This link joins the shoulder and elbow of a press tending arm. Both reducers bolt to the same side of it.

Datum: the shoulder axis in the mounting plane; z runs towards the elbow axis at 640 mm.

- Shoulder reducer: pilot 138 mm, twelve M8 on 153 mm, reaching 46.5 mm into the link.
- Elbow reducer: pilot 110 mm, twelve M6 on 122 mm, reaching 44 mm in.
- Each reducer needs a closed grease room with two M8 plugs.
- Stop pins: 24 mm, 108 mm above the shoulder axis; 18 mm, 88 mm from the elbow axis, 45° down and back.
- An 18 mm cable bundle enters and leaves on the mounting side at z = 200 and 415, 34 mm behind the centre line.
- A sheet cover holds the bundle's two glands. It lies 4 mm behind the mounting plane, on eight M4 screws: two rows 70 mm apart, centred on the glands, at z = 195, 275, 355 and 435.
- Two hose clamps on the far side, at z = 180 and 508, 64 mm behind the centre line, each with two M6 screws 56 mm apart.
- Peak torques: 1400 N·m at the shoulder, 610 N·m at the elbow, 1200 N·m in twist.
- As light as practical; 1500 a year.

Twist and bending together call for a closed tube, and the cables can run inside it. I cast it in A356 in sand, with one core for the cable way and one for each grease room.

At mid-length the tube is about 118 × 77 mm with a 9 mm wall, which thins to about 5.5 mm along the slope at the rear of the far side. The 1200 N·m twist gives about 10 MPa of shear in the full wall and about 17 MPa where it is thinnest, and 1400 N·m in bending about 20 MPa. One long opening for the cables would cut the tube open, so there are two windows of 54 × 74 mm, one behind each cable entry, with closed tube between them. Stress will gather at their ends, and that is to be tested.

Both reducer seats are milled in one set-up, which keeps the axes parallel. They are 0.1 mm over the pilots. The reducers' M8 threads are 16 mm long and their M6 threads 12 mm, twice the diameter, because they stand in aluminium. Bosses behind the face carry the stop pins.

The part in FreeCAD (millimetres):

```python
"""Lower arm. The origin lies on the shoulder axis, 72 mm outside the mounting plane, which is y = -72; the casting runs from there towards -y, and x points forward. J2 is the shoulder, J3 the elbow."""

import math
import FreeCAD as App
import Part
from FreeCAD import Vector

WAYS = {"+X": Vector(1, 0, 0), "+Y": Vector(0, 1, 0), "-Y": Vector(0, -1, 0), "+Z": Vector(0, 0, 1)}
PITCH = {4: 0.7, 6: 1, 8: 1.25}
REAMER_STOCK, REAMER_STOP = 0.5, 0.5  # a large reamer takes this off the diameter, and stops this short of the drill's point
PLUG_SEAT_D = 13


def polar(r, angle, centre=(0, 0)):
    return centre[0] + r * math.cos(math.radians(angle)), centre[1] + r * math.sin(math.radians(angle))


def circle_of(d, count, first=0, centre=(0, 0)):
    return [polar(d / 2, first + 360 * k / count, centre) for k in range(count)]


def grid(us, vs):
    return [(u, v) for u in us for v in vs]


def corners(u0, u1, v0, v1, r):
    return [(u0 + r, v0 + r, r), (u1 - r, v0 + r, r), (u1 - r, v1 - r, r), (u0 + r, v1 - r, r)]


def on(way, level, points=((0, 0),), frame=App.Placement()):
    """Places on the face that looks that way; a point gives the two other coordinates, in the order x, y, z."""
    k = "XYZ".index(way[1])
    out = frame.Rotation.multVec(WAYS[way])
    return [(frame.multVec(Vector(*p[:k], level, *p[k:])), out) for p in points]


# A hole: place, way out, diameter, depth, length of thread, counterbore (diameter, depth)
def tapped(places, m, length, counterbore=(0, 0)):
    return [(at, out, m, length + 3 * PITCH[m], length, counterbore) for at, out in places]


def reamed(places, d, depth):
    return [(at, out, d, depth, 0, (0, 0)) for at, out in places]


def ports(places, length, sunk):
    """For screw plugs: tapped under a spot face."""
    return tapped(places, 8, length, counterbore=(PLUG_SEAT_D, sunk))


def zero_mark(places, depth=6):
    """A joint stands at zero when the pins in its two marks stand in line"""
    return reamed(places, 4, depth)


def stop_seat(places, stop):
    shank, seat = stop
    return reamed(places, shank, seat + REAMER_STOP)


def bearing_to(a, b):
    return math.degrees(math.atan2(b[1] - a[1], b[0] - a[0]))


ARM_L = 640
LEAD_IN = 0.5
DRAFT = 1.5
STOCK = 3
ABOVE = 0.2
LEAN = math.tan(math.radians(DRAFT))
EDGE_BREAK = 0.5
EASY = 0.1
J2_STOP = (24, 55)  # a stop pin: diameter and length inside the casting
J3_STOP = (18, 36)
RIGHT = App.Rotation(Vector(1, 0, 0), 90)
J2_REDUCER = dict(pilot=138, case_circle=153)
J3_REDUCER = dict(pilot=110, case_circle=122)
CARRIER_Y = -48
J2_STOP_R = 108
J2_PLUG_ANGLE = -15
ARM_FACE_Y, ARM_PARTING, ARM_WALL, ARM_PAD_Y = CARRIER_Y - 24, -88, 9, -76
ARM_ROWS = [(-96, -90, 90, -162, -75, 3.2, 0), (25, -88, 84, -162, -75, 3.2, 0.5), (75, -85, 62, -161, -77, 3.2, 1), (135, -87, 42, -159, -79, 3.2, 1),
            (210, -92, 29, -157, -79, 3.2, 1), (330, -97, 21, -156, -79, 3.2, 1), (450, -94, 27, -155, -79, 3.2, 1), (530, -87, 43, -154, -78, 3, 0.9),
            (590, -78, 62, -152, -76, 2.7, 0.3), (625, -72, 70, -151, -75, 2.5, 0), (711, -71, 71, -151, -75, 2.5, 0)]  # z, rear, front, outer, inner, fullness, bevel
ARM_ENDS = dict(start=(96, "barrel"), end=(71, "dome"))
ARM_PAD_Z = (190, 440)
ARM_WINDOW_X = -34
ARM_WINDOW_R = 27
ARM_GLANDS = [(ARM_WINDOW_X, 200), (ARM_WINDOW_X, 415)]
ARM_WINDOWS = [[(x, z + end, ARM_WINDOW_R) for end in (-10, 10)] for x, z in ARM_GLANDS]  # one behind each gland; between them the arm is a closed tube
ARM_COVER_SCREWS = grid((ARM_WINDOW_X - 35, ARM_WINDOW_X + 35), range(195, 436, 80))
ARM_SEATS = [(0, J2_REDUCER["pilot"] + EASY, 35), (ARM_L, J3_REDUCER["pilot"] + EASY, 35)]  # z, diameter, depth
J2_CASE_HOLES = tapped(on("+Y", ARM_FACE_Y, circle_of(J2_REDUCER["case_circle"], 12, 15)), 8, 16)
J3_CASE_HOLES = tapped(on("+Y", ARM_FACE_Y, circle_of(J3_REDUCER["case_circle"], 12, 15, (0, ARM_L))), 6, 12)
ARM_COVER_HOLES = tapped(on("+Y", ARM_PAD_Y, ARM_COVER_SCREWS), 4, 15)
J3_STOP_R = 88
ARM_STOPS = [(J2_STOP, (0, J2_STOP_R), 50, -152, -90), (J3_STOP, polar(J3_STOP_R, -135, (0, ARM_L)), 32, -122, 45)]  # pin, place, and its boss: diameter, end and angle of the seam
ARM_STOP_HOLES = [h for stop, at, *_ in ARM_STOPS for h in stop_seat(on("+Y", ARM_FACE_Y, [at]), stop)]
J3_MARK = App.Rotation(Vector(0, 1, 0), -30)  # midway between two case screws
ARM_MARKS = zero_mark(on("+X", 85, [(ARM_FACE_Y - 4, 0)])) + zero_mark(on("+Z", 72, [(0, -79)], App.Placement(Vector(0, 0, ARM_L), J3_MARK)), 10)
HOSE_PADS = (180, 508)
HOSE_PAD_X = -64
HOSE_PAD_Y = -157
HOSE_FOOT = 56
ARM_HOSE_HOLES = tapped(on("-Y", HOSE_PAD_Y, [(HOSE_PAD_X, z + u * HOSE_FOOT / 2) for z in HOSE_PADS for u in (-1, 1)]), 6, 11)
ARM_GREASE_WAYS = [(App.Placement(Vector(0, y, z), App.Rotation(Vector(0, 1, 0), angle)), r["pilot"] / 2, skin) for r, y, z, pair in (  # two ports each: place, radius of the seat and of the skin
    (J2_REDUCER, -120, 0, ((J2_PLUG_ANGLE + 180, 87), (J2_PLUG_ANGLE, 85))), (J3_REDUCER, -92, ARM_L, ((180, 72), (0, 71)))) for angle, skin in pair]
ARM_PLUGS = [h for place, seat, skin in ARM_GREASE_WAYS for h in ports(on("+X", skin + 1, frame=place), skin + 5 - seat, 5.5)]
DIMPLE_D, DIMPLE_Y, ARM_NUB = 48, -143, corners(-91, -74, 58, 74, 4)


def belt(circles, y):
    """The outline that runs round circles (x, z, radius) at that y."""
    def point(r, angle, centre):
        x, z = polar(r, angle, centre)
        return Vector(x, y, z)

    normals = [bearing_to(a, b) - math.degrees(math.acos((a[2] - b[2]) / math.hypot(b[0] - a[0], b[1] - a[1]))) for a, b in zip(circles, [*circles[1:], circles[0]])]
    edges = []
    for k, c in enumerate(circles):
        after, sweep_angle = circles[(k + 1) % len(circles)], (normals[k] - normals[k - 1]) % 360
        edges.append(Part.Arc(*(point(c[2], normals[k - 1] + sweep_angle * f, c) for f in (0, 0.5, 1))).toShape())
        edges.append(Part.LineSegment(point(c[2], normals[k], c), point(after[2], normals[k], after)).toShape())
    return Part.Wire(edges)


def drafted(circles, start, end, edge=0, lean=LEAN):
    """A prism along y that narrows by the draft from start to end, where its edge is rounded."""
    narrow = [(u, v, r - lean * abs(end - start)) for u, v, r in circles]
    prism = Part.makeLoft([belt(circles, start), belt(narrow, end)], True, True)
    if edge:
        prism = prism.makeFillet(edge, [e for e in prism.Edges if abs(e.CenterOfMass.y - end) < 0.001])
    return prism


def spun(points, place=App.Placement()):
    """A solid of revolution about z through corners (radius, z) or (radius, z, fillet)."""
    paths = []
    for k, (r, z, *size) in enumerate(points):
        corner = Vector(r, 0, z)
        if size:
            before, after = (Vector(p[0], 0, p[1]) - corner for p in (points[k - 1], points[(k + 1) % len(points)]))
            half = before.getAngle(after) / 2
            before.normalize()
            after.normalize()
            middle = before + after
            middle.normalize()
            reach = size[0] / math.tan(half)
            paths.append([corner + before * reach, corner + middle * (size[0] / math.sin(half) - size[0]), corner + after * reach])
        else:
            paths.append([corner])
    edges = []
    for path, following in zip(paths, [*paths[1:], paths[0]]):
        if len(path) == 3:
            edges.append(Part.Arc(*path).toShape())
        edges.append(Part.LineSegment(path[-1], following[0]).toShape())
    solid = Part.Face(Part.Wire(edges)).revolve(Vector(0, 0, 0), Vector(0, 0, 1), 360)
    return solid.transformed(place.toMatrix())


def boss(start, end, at, d, seam=90):
    """A round boss along +y, d across at its end and wider at its start; seam is the angle of its seam from x to z."""
    base = Vector(at[0], start, at[1])
    cone = Part.makeCone(d / 2 + 2 * LEAN * (end - start), d / 2, end - start, base, Vector(0, 1, 0))
    return cone.rotated(base, Vector(0, 1, 0), 90 - seam)


def rod(d, start, end, at, seam=90):
    base = Vector(at[0], start, at[1])
    return Part.makeCylinder(d / 2, end - start, base, Vector(0, 1, 0)).rotated(base, Vector(0, 1, 0), 90 - seam)


def drill(part, holes):
    """Holes with their drill points and counterbores; threads stand at the major diameter."""
    tools = []
    for at, out, d, depth, thread, (wide, deep) in holes:
        r, core = d / 2, (d - PITCH[d]) / 2 if thread else (d - REAMER_STOCK * (d > 13)) / 2
        mouth = [(wide / 2, -ABOVE), (wide / 2, deep), (r, deep)] if deep else [(r, -ABOVE)]
        full = thread or depth - REAMER_STOP
        step = [(r, full), (core, full)] if core < r else []
        tools.append(spun([(0, -ABOVE), *mouth, *step, (core, depth), (0, depth + 0.6 * core)],
                          App.Placement(at, App.Rotation(Vector(0, 0, 1), out * -1))))
    return part.cut(tools)


def bore(part, seats):
    """Seats in the mounting plane, with a lead-in at the mouth."""
    for z, d, depth in seats:
        part = part.cut(spun([(0, 0), (d / 2 + LEAD_IN, 0), (d / 2, LEAD_IN), (d / 2, depth), (0, depth)],
                             App.Placement(Vector(0, ARM_FACE_Y, z), RIGHT)))
    return part


def rims(part, level):
    """The outlines of a piece's flat faces at that y."""
    return [face.OuterWire for face in part.Faces
            if isinstance(face.Surface, Part.Plane) and abs(face.Surface.Axis.y) > 0.99999 and abs(face.CenterOfMass.y - level) < 0.001]


def break_edges(part, levels, size=EDGE_BREAK):
    return part.makeChamfer(size, [edge for level in levels for rim in rims(part, level) for edge in rim.Edges])


def spline(points, first, last):
    """A smooth cubic through points at equal steps of its parameter, with these derivatives at its ends."""
    n = len(points) - 1
    slopes, weights = [first], [0]
    for i in range(1, n):
        weight = 1 / (4 - weights[-1])
        slopes.append(((points[i + 1] - points[i - 1]) * 3 - slopes[-1]) * weight)
        weights.append(weight)
    slopes.append(last)
    for i in range(n - 1, 0, -1):
        slopes[i] = slopes[i] - slopes[i + 1] * weights[i]
    poles = [points[0], points[0] + first * (1 / 3)]
    poles += [points[i] * 2 - points[i + 1] + (slopes[i] * 2 + slopes[i + 1]) * (1 / 3) for i in range(1, n)]
    poles += [points[-1] - last * (1 / 3), points[-1]]
    curve = Part.BSplineCurve()
    curve.buildFromPolesMultsKnots(poles, [4] + [1] * (n - 1) + [4], [float(i) for i in range(n + 1)], False, 3)
    return curve.toShape()


def flowing_section(z, x0, x1, y0, y1, full, bevel, parting):
    """A full, drafted oval across z; bevel slopes the rear half of its outer side."""
    x, half, edges = (x0 + x1) / 2, (x1 - x0) / 2, []
    for high, power, slope in ((y0 - parting, full, bevel), (y1 - parting, 5, 0)):
        lean = min(2 * LEAN * abs(high), 0.6 * half)
        fine = []
        for k in range(401):
            t = k * math.pi / 400
            u = math.copysign(abs(math.cos(t)) ** (2 / power), math.cos(t))
            rise = abs(math.sin(t)) ** (2 / power) if 0 < k < 400 else 0
            rise -= slope * max(rise - 1.02 - 0.45 * u, 0)
            fine.append(Vector(x + (half - lean * rise) * u, parting + high * rise, z))
        run = [0]
        for a, b in zip(fine, fine[1:]):
            run.append(run[-1] + (b - a).Length)
        points, i = [fine[0]], 0
        for k in range(1, 14):
            s = run[-1] * k / 14
            while run[i + 1] <= s:
                i += 1
            points.append(fine[i] + (fine[i + 1] - fine[i]) * ((s - run[i]) / (run[i + 1] - run[i])))
        points.append(fine[-1])
        speed = run[-1] / 14 / math.hypot(lean, high)
        edges.append(spline(points, *(Vector(-lean, way * high, 0) * speed for way in (1, -1))))
    return Part.Wire(edges)


def closing(row, depth, how, parting):
    """Rows that close an end, as a dome or as a barrel about y."""
    z, x0, x1, y0, y1, *rest = row
    x, rows = (x0 + x1) / 2, []
    for f in (0.12, 0.2, 0.3, 0.4, 0.5, 0.6, 0.7, 0.8, 0.87, 0.93, 0.97, 0.99, 1):
        fy = f**0.75 if how == "dome" else f**0.5
        rows.append((z + depth * (1 - math.sqrt(1 - f * f)), x + (x0 - x) * f, x + (x1 - x) * f, parting + (y0 - parting) * fy, parting + (y1 - parting) * fy, *rest))
    return rows


def flowing(rows, parting, start=None, end=None, count=20):
    """A smooth body along z, lofted through evenly spaced sections on curves that never overshoot the rows."""
    rows = (closing(rows[0], *start, parting) if start else rows[:1]) + rows[1:-1] + (closing(rows[-1], -end[0], end[1], parting)[::-1] if end else rows[-1:])
    steps = [math.hypot(b[0] - a[0], max(abs(v - u) for u, v in zip(a[1:5], b[1:5]))) for a, b in zip(rows, rows[1:])]
    rates = [[(v - u) / h for u, v in zip(a, b)] for a, b, h in zip(rows, rows[1:], steps)]
    slopes = [rates[0], *([2 * p * q / (p + q) if p * q > 0 else 0 for p, q in zip(a, b)] for a, b in zip(rates, rates[1:])), rates[-1]]
    sections = []
    for i in range(count):
        s, k = i * sum(steps) / (count - 1), 0
        while k < len(steps) - 1 and s > steps[k]:
            s, k = s - steps[k], k + 1
        t, h = s / steps[k], steps[k]
        row = [(1 + 2 * t) * (1 - t) ** 2 * a + t * (1 - t) ** 2 * h * p + t * t * (3 - 2 * t) * b + t * t * (t - 1) * h * q
               for a, b, p, q in zip(rows[k], rows[k + 1], slopes[k], slopes[k + 1])]
        sections.append(flowing_section(*row, parting))
    return Part.makeLoft(sections, True, False, False, 8)


def arm_pad(rim):
    return [(ARM_WINDOW_X, z, ARM_WINDOW_R + rim) for z in ARM_PAD_Z]


def arm_skin():
    skin = flowing(ARM_ROWS, ARM_PARTING, count=44, **ARM_ENDS)
    bosses = [((0, 0), 169, 90), ((0, ARM_L), 135, 90), *((at, d, seam) for _, at, d, _, seam in ARM_STOPS)]
    skin = skin.fuse([boss(ARM_PARTING + 1, ARM_FACE_Y + STOCK, at, d, seam) for at, d, seam in bosses]).removeSplitter()
    skin = skin.fuse(drafted(arm_pad(15), ARM_PARTING + 1, ARM_PAD_Y + STOCK)).removeSplitter()
    skin = skin.fuse([drafted(corners(HOSE_PAD_X - 11, HOSE_PAD_X + 11, z - 40, z + 40, 8), -130, HOSE_PAD_Y, lean=3 * LEAN) for z in HOSE_PADS]).removeSplitter()
    skin = skin.fuse([drafted(ARM_NUB, ARM_PARTING, y, edge=1.5) for y in (-102, -82)]).removeSplitter()
    return skin.cut(spun([(0, -DIMPLE_Y), (DIMPLE_D / 2 - 2, -DIMPLE_Y, 3), (DIMPLE_D / 2 + 6, 12 - DIMPLE_Y), (0, 12 - DIMPLE_Y)],
                         App.Placement(Vector(0, 0, ARM_L), RIGHT)))


def arm_rooms():
    """The cable way between two bulkheads, and a grease room for each reducer"""
    rows = [(z, x0 + ARM_WALL, x1 - ARM_WALL, y0 + ARM_WALL, y1 - ARM_WALL, *rest) for z, x0, x1, y0, y1, *rest in ARM_ROWS[3:8]]
    way = flowing([(100, -76, 43, *rows[0][3:]), *rows, (572, -72, 46, -143, *rows[-1][4:])], ARM_PARTING - ARM_WALL)
    way = way.fuse([Part.Face(belt(window, ARM_PAD_Y + STOCK)).extrude(Vector(0, -30, 0)) for window in ARM_WINDOWS]).removeSplitter()
    way = way.cut([rod(d + 2, end, ARM_FACE_Y, at, seam) for _, at, d, end, seam in ARM_STOPS]).removeSplitter()
    top = -ARM_FACE_Y - STOCK
    channels = [rod(14, -20, 7, (seat - 2, 0), 180).transformed(place.toMatrix()) for place, seat, _ in ARM_GREASE_WAYS[2:]]  # lead the grease past the J3 reducer's case
    j2_room = spun([(0, top), (66, top), (66, 112), (70, 119), (62, 146, 22), (0, 152)], App.Placement(Vector(0, 0, 0), RIGHT))
    j3_room = spun([(0, top), (52, top), (52, 116, 6), (32, 133, 16), (0, 134)],
                   App.Placement(Vector(0, 0, ARM_L), RIGHT * App.Rotation(Vector(0, 0, 1), 90)))
    return [way, j2_room, j3_room.fuse(channels).removeSplitter()]


arm = arm_skin().cut(arm_rooms())
arm = arm.cut(Part.makeBox(200, -60 - ARM_FACE_Y, 820, Vector(-100, ARM_FACE_Y, -100)))
arm = arm.cut(Part.makeBox(130, -60 - ARM_PAD_Y, ARM_PAD_Z[1] - ARM_PAD_Z[0] + 100, Vector(-100, ARM_PAD_Y, ARM_PAD_Z[0] - 50)))
arm = break_edges(arm.removeSplitter(), (ARM_FACE_Y, ARM_PAD_Y, HOSE_PAD_Y))
arm = bore(arm, ARM_SEATS)
arm = drill(arm, J2_CASE_HOLES + J3_CASE_HOLES + ARM_COVER_HOLES + ARM_STOP_HOLES + ARM_HOSE_HOLES + ARM_PLUGS + ARM_MARKS)

result = arm.removeSplitter()
Part.show(result)
```
